A flat Wi-Fi aerial stands upright at the foot of a robot's mast, and this part is its backing.

Datum: the mast's axis and the top of its aluminium foot flange; y points toward the aerial.

- The aerial's back lies at y = 82 mm. It is 104 mm wide, spans heights of 24 to 126 mm and weighs 150 g.
- It has four M4 clearance holes in a 3 mm rim, at x = ±44 mm and heights of 85 and 115 mm. Its screws are 10 mm long.
- The aerial's cable drops through the flange at x = 0, y = 94.
- The mast's sleeve reaches y = 54. Braces limit the width to x = ±95.
- Flange screws at x = ±61, y = 65 have 10.5 mm heads and must stay reachable.
- Someone may grab the aerial's top with 100 N.
- Hose-down; 50 a year.

The aerial needs a flat back and threads that can be reached from its front, since the mast's sleeve is close behind. A plain upright plate gives both. I make it from 6 mm 6061-T6, laser-cut, tumbled and welded to the flange along its foot.

A 100 N pull at 126 mm bends the foot with 12.6 N m. Over 108 × 6 mm this is 12,600/(108 × 6²/6) = 19 MPa. The 6 mm also gives the M4 threads more than eight turns, and the 10 mm screws pass through rim and plate with 1 mm to spare.

At 108 × 130 mm it stands 2 mm past the aerial on each side and 4 mm above it, so no edge of the aerial is left unbacked. Its rear face is at y = 76, which leaves the flange screws' heads 5 mm clear. The cable drops in front of it, so the plate needs no cut-out. The top corners are rounded to 6 mm.

The part in CadQuery (millimetres):

```python
"""Aerial plate."""

import cadquery as cq

GUSSET_T = 6
AERIAL_Y, AERIAL_PLATE, AERIAL_SCREWS = 76, (108, 130), [(x, z) for x in (-44, 44) for z in (85, 115)]

w, h = AERIAL_PLATE
result = (
    cq.Workplane("XZ", origin=(0, AERIAL_Y, 0))
    .rect(w, h, centered=(True, False))
    .extrude(-GUSSET_T)
    .edges("|Y and >Z")
    .fillet(6)
    .pushPoints(AERIAL_SCREWS)
    .hole(4)
)
```
